Under the head of a treat-throwing robot hangs a housing that holds the head down on its pivot. Take the pivot as datum. Two 8 mm bushes lie on it, 16.35 to 20 mm from the middle. A neck, 28 mm wide and 19 mm deep, comes up from below; the head tilts 15° down and 25° up and must stop just beyond. A barrel of 22 mm, its axis 3 mm above the pivot, is screwed down at 15.5 mm to each side, 21 and 82 mm forward, and throws 12 mm treats out in front. The head's frame rests the head's weight on the bushes with two caps, and screws on 2 mm above the pivot at four places: 35 mm to each side in line with it, 35 mm to the right and 29 mm forward, and 20 mm to the left and 26 mm back. The rim meets the head's underside 22 mm up, falling to 14 mm at 45 mm out, round an oval opening of 94 × 169 mm, centred 15 mm forward. Behind the neck the housing must clear the robot's chest, which lies 28 mm below the pivot at 32 mm back. Lifting the robot by its head leaves 2 N m on the stops. 10,000 a year.

One moulding can be skin, bearing and stop at once, which saves a bracket. I use ABS with walls of about 2 mm in a boat shape, 103 × 178 mm at the rim, so it laps the opening by some 4.6 mm all round.

The bushes lie in two open half-round cradles 3 mm thick, braced by ribs, so the assembled neck drops in from above. The slot for the neck is the stop: its ends are placed to meet the neck 1.2° beyond each end of the range. The neck leans when it meets an end and pushes square to its own face, on a lever of 14 mm in front and 17 mm behind, so 2 N m becomes 140 and 120 N. Most of that runs in the plane of the floor, but 39 and 52 N push it upward. Behind the slot, 26 N at each side of the neck, 19 mm from the floor's edge, bend a strip 25 mm wide and 2 mm thick with 0.5 N m: about 30 MPa, under the 40 at which ABS yields.

With a level floor the upward stop would never be reached. The floor's rear edge, 12 mm below the pivot and 41 mm behind it, would swing down to 28.2 mm at 25° and 28.9 mm at 26.2°, where the chest lies at 28 mm. So the housing would land on the chest at about 25°, 0.9 mm short of the stop. From 20 mm behind the pivot the floor therefore rises at 7°, inside and out, which keeps the wall at 2 mm. At the stop it then lies 26.3 mm below the pivot at 32 mm back, 1.7 mm clear of the chest; nearer the neck, where the chest is higher, some 0.9 mm is left. The outlet is 24 mm wide with a round top, for 12 mm treats that wander. Bosses for barrel and frame rise from the floor and draw upward; one front slide forms the outlet.

The part in CadQuery (millimetres):

```python
"""Outlet housing, in the robot's coordinates: the pivot lies along x at y = 48, z = 250; the front is -y and z points up."""

import math
import cadquery as cq

SIDES = (1, -1)
PLATE = 2.0  # inner mouldings
DRAFT = 0.7  # degrees, on ribs and bosses
GAP = 0.2  # between mouldings
PILOT = 2.05
BOSS = 5.6
ARCH = [(0, 270), (45, 262), (80, 248), (110, 217), (122, 199)]  # the head's lower edge: x, z
NECK_Y = 48
NECK_W = 28
NECK_D = 19
TILT_Z, TILT_UP, TILT_DOWN = 250, 25, 15
TILT_OVER = 1.2  # degrees from the end of the range to the hard stop
BUSH_D = 8
CRADLE_X = (16.5, 19.5)
BAND_STEP = 2
BOAT_ROWS = [(36, 63, 26, 238), (50, 87.5, 33, 247), (51.5, 89, 33, 276)]  # half width, half length, y, z
OUTLET_W, OUTLET_Z = 24, (241.7, 262)
CHEST_BEVEL = (20, 7)  # from so far behind the pivot the floor rises at so many degrees, to clear the robot's chest
BOAT_SCREWS, BOAT_BOSS_Z = [(35, NECK_Y), (-35, NECK_Y), (-35, 19), (20, 74)], 252
BARREL_Z = 253
BARREL_SCREWS = [(s * 15.5, y) for s in SIDES for y in (-34, 27)]


def cos(degrees):
    return math.cos(math.radians(degrees))


def tan(degrees):
    return math.tan(math.radians(degrees))


def rod(a, b, d, d_end=None):
    """A cylinder or cone from a to b."""
    start = cq.Vector(*a)
    way = cq.Vector(*b) - start
    if d_end is None:
        return cq.Solid.makeCylinder(d / 2, way.Length, start, way)
    return cq.Solid.makeCone(d / 2, d_end / 2, way.Length, start, way)


def peg(x, y, root, tip, d, draft=DRAFT):
    """A drafted boss or core pin, d across at its tip."""
    return rod((x, y, root), (x, y, tip), d + 2 * abs(tip - root) * tan(draft), d)


def pilot(x, y, mouth, floor, d=PILOT):
    """The drafted hole of a thread-forming screw, with its lead-in."""
    way = math.copysign(1, floor - mouth)
    hole = rod((x, y, mouth), (x, y, floor), d, d - 2 * abs(floor - mouth) * tan(0.6))
    return hole.fuse(rod((x, y, mouth - way * 0.1), (x, y, mouth + way * 0.4), d + 0.8, d - 0.2))


def oblong(x0, x1, y0, y1, z, r=0):
    corners = [cq.Vector(x0, y0, z), cq.Vector(x1, y0, z), cq.Vector(x1, y1, z), cq.Vector(x0, y1, z)]
    wire = cq.Wire.makePolygon(corners, close=True)
    return wire.fillet2D(r, wire.Vertices()) if r else wire


def block(x0, x1, y0, y1, root, tip, draft=DRAFT):
    """A drafted rib or pocket with these sizes at its tip."""
    (x0, x1), (y0, y1), g = sorted((x0, x1)), sorted((y0, y1)), abs(tip - root) * tan(draft)
    return cq.Solid.makeLoft([oblong(x0 - g, x1 + g, y0 - g, y1 + g, root), oblong(x0, x1, y0, y1, tip)], True)


def is_level(edge, z):
    """Whether this edge lies flat at the height z."""
    return all(abs(edge.positionAt(t).z - z) < 0.001 for t in (0, 0.3, 0.6, 1))


def under_arch(up=0.0):
    """All that lies under the head's arched lower edge, or under a face that far inside it."""
    line = cq.Edge.makeSpline([cq.Vector(s * x, -120, z) for s, rows in ((-1, ARCH[:0:-1]), (1, ARCH)) for x, z in rows])
    top = cq.Edge.makeSpline(
        [line.positionAt(k / 12) + line.tangentAt(k / 12).cross(cq.Vector(0, 1, 0)) * up for k in range(13)]
    )
    a, b = top.positionAt(0), top.positionAt(1)
    start, middle, end = (top.paramAt(t) for t in (0, 0.5, 1))
    rest = cq.Wire.makePolygon([b, cq.Vector(b.x, b.y, 150), cq.Vector(a.x, a.y, 150), a])
    outline = cq.Wire.assembleEdges([top.trim(start, middle), top.trim(middle, end), *rest.Edges()])
    return cq.Workplane(obj=cq.Solid.extrudeLinear(cq.Face.makeFromWires(outline), cq.Vector(0, 320, 0)))


def ellipse(half, long, y, z):
    return cq.Wire.makeEllipse(half, long, cq.Vector(0, y, z), cq.Vector(0, 0, 1), cq.Vector(1, 0, 0))


def boat(inset=0.0):
    """The outlet housing's outside, or the room inside its wall."""
    rows = [
        ellipse(a - inset * k, b - inset * k, y, z + inset * up)
        for (a, b, y, z), k, up in zip(BOAT_ROWS, (0.3, 1, 1), (1, 0.7, 1))
    ]
    return cq.Workplane(obj=cq.Solid.makeLoft(rows, True))


BOAT_FLOOR, BOAT_KNEE = BOAT_ROWS[0][3] + PLATE, BOAT_ROWS[1][3] + 0.7 * PLATE


def keyhole(y, r, z, bottom):
    """A round-topped outline across y."""
    return (
        cq.Workplane("XZ", origin=(0, y, 0))
        .moveTo(r, z)
        .threePointArc((0, z + r), (-r, z))
        .lineTo(-r, bottom)
        .lineTo(r, bottom)
        .close()
        .val()
    )


def outlet_plug():
    rows = [keyhole(y, OUTLET_W / 2 + g, OUTLET_Z[1] - OUTLET_W / 2, OUTLET_Z[0] - g) for y, g in ((-66, 0.4), (-36, 0))]
    return cq.Solid.makeLoft(rows, True)


def along_pivot(x0, x1, d):
    return rod((x0, NECK_Y, TILT_Z), (x1, NECK_Y, TILT_Z), d)


def neck_slot():
    """Its ends are the tilt's hard stops."""
    def reach(tilt, z):
        return (NECK_D / 2 - 0.1) / cos(tilt + TILT_OVER) + (TILT_Z - z) * tan(tilt + TILT_OVER)

    rows = [
        oblong(-NECK_W / 2 - 0.4, NECK_W / 2 + 0.4, NECK_Y - reach(TILT_DOWN, z), NECK_Y + reach(TILT_UP, z), z, 2)
        for z in (BOAT_FLOOR - 4, BOAT_FLOOR + 0.5)
    ]
    return cq.Solid.makeLoft(rows, True)


def chest_bevel(up=0.0):
    """The wedge under the rising floor behind the neck; up lifts it for the room inside."""
    start, rise = CHEST_BEVEL
    y, z, slope = NECK_Y + start, BOAT_ROWS[0][3] + up, tan(rise)
    return (
        cq.Workplane("YZ", origin=(-60, 0, 0))
        .polyline([(y - 2, z - 2 * slope), (y + 60, z - 2 * slope), (y + 60, z + 60 * slope)])
        .close()
        .extrude(120)
    )


def group(shapes):
    return cq.Workplane().newObject(shapes)


keel, barrel_seat = BOAT_FLOOR - 1, BARREL_Z - PLATE

bosses = [peg(x, y, keel, BOAT_BOSS_Z, BOSS) for x, y in BOAT_SCREWS]
bosses += [peg(x, y, keel, barrel_seat, BOSS) for x, y in BARREL_SCREWS]
cradles = [block(s * CRADLE_X[0], s * CRADLE_X[1], NECK_Y - 7, NECK_Y + 7, keel, TILT_Z - 0.1) for s in SIDES]
cradles += [block(s * 18, s * 34, NECK_Y - 0.7, NECK_Y + 0.7, keel, TILT_Z - 6.5) for s in SIDES]

# inside, less its bosses and the pivot's cradles
room = boat(PLATE).cut(chest_bevel(PLATE)).cut(group(bosses)).cut(group(cradles))

part = (
    boat()
    .intersect(under_arch(BAND_STEP - 0.03))
    .cut(room)
    .cut(group([outlet_plug(), neck_slot(), along_pivot(-22, 22, BUSH_D + GAP), chest_bevel().val()]))
)
part = part.edges().filter(lambda e: is_level(e, BOAT_KNEE)).fillet(PLATE)

pilots = [pilot(x, y, BOAT_BOSS_Z, BOAT_BOSS_Z - 10) for x, y in BOAT_SCREWS]
pilots += [pilot(x, y, barrel_seat, barrel_seat - 8.5) for x, y in BARREL_SCREWS]

result = part.cut(group(pilots))
```
